- Supports the lower half of a cable end in a plug's housing, and roofs a sliding release strip below it.
- Datum, mm: cable axis; y forward from the cage stop.
- Housing trench: 7.3 wide at axis level, sides closing at 1.5°, y -9.5 (open) to -2.2. Keyways 9.0 across, y -8.5 to -7.0. Both end 4.65 below the axis, on ledges beside the strip's 5.9 wide channel. The cover closes at axis level.
- Cable: foam gasket 6.5 across at y -5.0 to -2.8, to be squeezed to 6.0; boot neck 6.0; boot anchor 9.0 wide, 6.4 high, from y -8.5 to -7.0.
- A 7.2 flange ahead of y -2.2 pulls back with up to 90 N.
- Strip: top face 4.8 below the axis, needs 0.15 play.
- Spring: 2.3 across, axis 5.05 below, rear end at y -8.7, pushes back with 4.5 N.
- Indoors; 200,000 a year.

This piece fills the trench between cable and strip, and must pass the cable's pull to the housing. Zinc suits it: it conducts, and die casting gives the half-round seat and the keys without machining. It is plated with copper and nickel.

The block is 7.2 mm wide, 0.05 clear on each side, with the trench's 1.5° taper as its draft. The upper half-round, 6.0 mm across, squeezes the gasket. A groove across it takes the boot's anchor and cuts away the upper part of the keys. The keys left below are 1.45 mm high. If they took the whole 90 N, they would shear at about 26 MPa.

Underneath, a shallow bed, part of a 2.5 mm round, lies over the spring, and its closed rear end backs the spring up. Between bed and cable seat 0.8 mm of metal remains, and 0.6 mm under the anchor's groove. Both sides open straight, so the die needs no slides.

The model, in FreeCAD:

```python
"""Cradle. The lower half of the cable's seat. It roofs the slider's tail and its spring, and the top shell bears on it"""

import math

import FreeCAD as App
import Part
from FreeCAD import Vector

block_l = 9.5
split_z = 6.2  # the seam between the shells, and the cable's axis
draft_in = 1.5
snug = 0.05
play = 0.1
slack = 0.15
room_y = -2.2
floor_z = 0.9
wall = 1.0
cradle_w, seat_d = 7.2, 6.0
anchor_w = 9.0
anchor_h = 6.4
anchor_t = 1.5
anchor_y = -block_l + wall
slider_t = 0.5
return_d = 2.3
return_y = -8.7
slider_z = floor_z + slider_t / 2
slider_top = floor_z + slider_t
roof_z = slider_top + slack
bed_d = return_d + 2 * play


def block(width, y0, y1, z0, z1, draft=0.0):
    """A rectangle at height z0, extruded to z1 and narrowed by the draft."""
    x, y, h = width / 2, (y1 - y0) / 2, abs(z1 - z0)
    inset = h * math.tan(math.radians(draft))
    wedge = Part.makeWedge(-x, 0, -y, -y + inset, -x + inset, x, h, y, y - inset, x - inset)
    # a wedge narrows along its own y, which is turned to point from z0 to z1
    turn = App.Rotation(Vector(1, 0, 0), math.copysign(90, z1 - z0))
    wedge.Placement = App.Placement(Vector(0, (y0 + y1) / 2, z0), turn)
    return wedge


def bore(d, y0, y1, z):
    """A round along the plug, with its axis at height z."""
    return Part.makeCylinder(d / 2, y1 - y0, Vector(0, y0, z), Vector(0, 1, 0))


def cable_seat(up):
    """The round seat for boot and gasket, and the groove for the boot's anchor, above (1) or below (-1) the seam."""
    seat = bore(seat_d, -block_l - 1, room_y + play, split_z)
    groove = block(anchor_w, anchor_y, anchor_y + anchor_t, split_z, split_z + up * anchor_h / 2, draft_in)
    return seat.fuse(groove)


cradle = (
    block(cradle_w, -block_l, room_y, split_z, roof_z, draft_in)
    .fuse(block(anchor_w - 2 * snug, anchor_y + snug, anchor_y + anchor_t - snug, split_z, roof_z, draft_in))
    .cut(cable_seat(-1))
    .cut(bore(bed_d, return_y, room_y, slider_z))
    .removeSplitter()
)

result = cradle
Part.show(result)
```
